Two thin struts steady the tail boom of a model helicopter. Each is a carbon rod, 2 mm in diameter and 200 mm long, and needs an end piece at both ends that joins it to a 4 mm steel ball on a stud. The two balls are 213.2 mm apart, centre to centre.

Take the ball's centre as datum. The stud's seat is 3 mm below it, its neck is 2.6 mm thick, and the ball is cut flat 1.3 mm above the centre. The rod leaves square to the stud, give or take a few degrees.

At most the strut pulls or pushes with 26 N. The pilot must be able to take it off by hand after a crash and press it on again. Sun, grass and vibration are normal. That makes 4,000 pieces a year.

Pressing on and off by hand means a socket that stretches, so it is moulded in PA6 and stripped off its ball core while still flexible. 4,000 a year justify the tool.

The socket is 4.05 mm inside, with 3.75 mm openings: the ball has to spread it by 0.25 mm. The ring is 7 mm outside and 1.6 mm thick, thin enough to lean on the neck. Its two sides share 4.9 mm², so 26 N gives 5.3 MPa.

A 3.8 mm shank reaches 15.4 mm from the ball's centre. Its 2.1 mm bore is drilled in a jig, 9.5 mm deep, for bonding. The rod's end lies 6.6 mm from the ball's centre, so 8.8 mm is glued and 0.7 mm stays free for length errors. The bond sees about 0.5 MPa.

CAD program (CadQuery, mm):

```python
"""Brace eye. The ball's centre is the origin, the stud lies along z, and the shank points to +x, with a plain bore in which the rod is bonded."""

from math import radians, tan
import cadquery as cq

PLAY = 0.05
BALL_D = 4
EYE_D = 7
EYE_T = 1.6
SHANK_D = 3.8
LONG_EYE = 15.4
EYE_MOUTH = 3.75
BRACE_BORE = 2.1
BRACE_SOCKET = 9.5


def drilled(x, d, depth):
    """A blind hole along -x that ends in the drill's point."""
    bottom = x - depth
    point = d / 2 / tan(radians(59))
    return (
        cq.Workplane("XY")
        .polyline([(x, 0), (x, d / 2), (bottom, d / 2), (bottom - point, 0)])
        .close()
        .revolve(360, (0, 0, 0), (1, 0, 0))
    )


length = LONG_EYE

plate = (
    cq.Workplane("XY")
    .circle(EYE_D / 2)
    .extrude(EYE_T / 2, both=True)
)
web = (
    cq.Workplane("XY")
    .polyline([(0.9, 3.38), (7, 1.5), (7, -1.5), (0.9, -3.38)])
    .close()
    .extrude(EYE_T / 2, both=True)
)
shank = (
    cq.Workplane("XY")
    .polyline([(3.2, 0), (3.2, EYE_T / 2), (4.6, SHANK_D / 2), (length, SHANK_D / 2), (length, 0)])
    .close()
    .revolve(360, (0, 0, 0), (1, 0, 0))
)

result = (
    plate.union(web)
    .union(shank)
    .cut(cq.Workplane("XY").sphere((BALL_D + PLAY) / 2))
    .cut(cq.Workplane("XY").cylinder(EYE_T, EYE_MOUTH / 2))
    .cut(drilled(length, BRACE_BORE, BRACE_SOCKET))
)
```
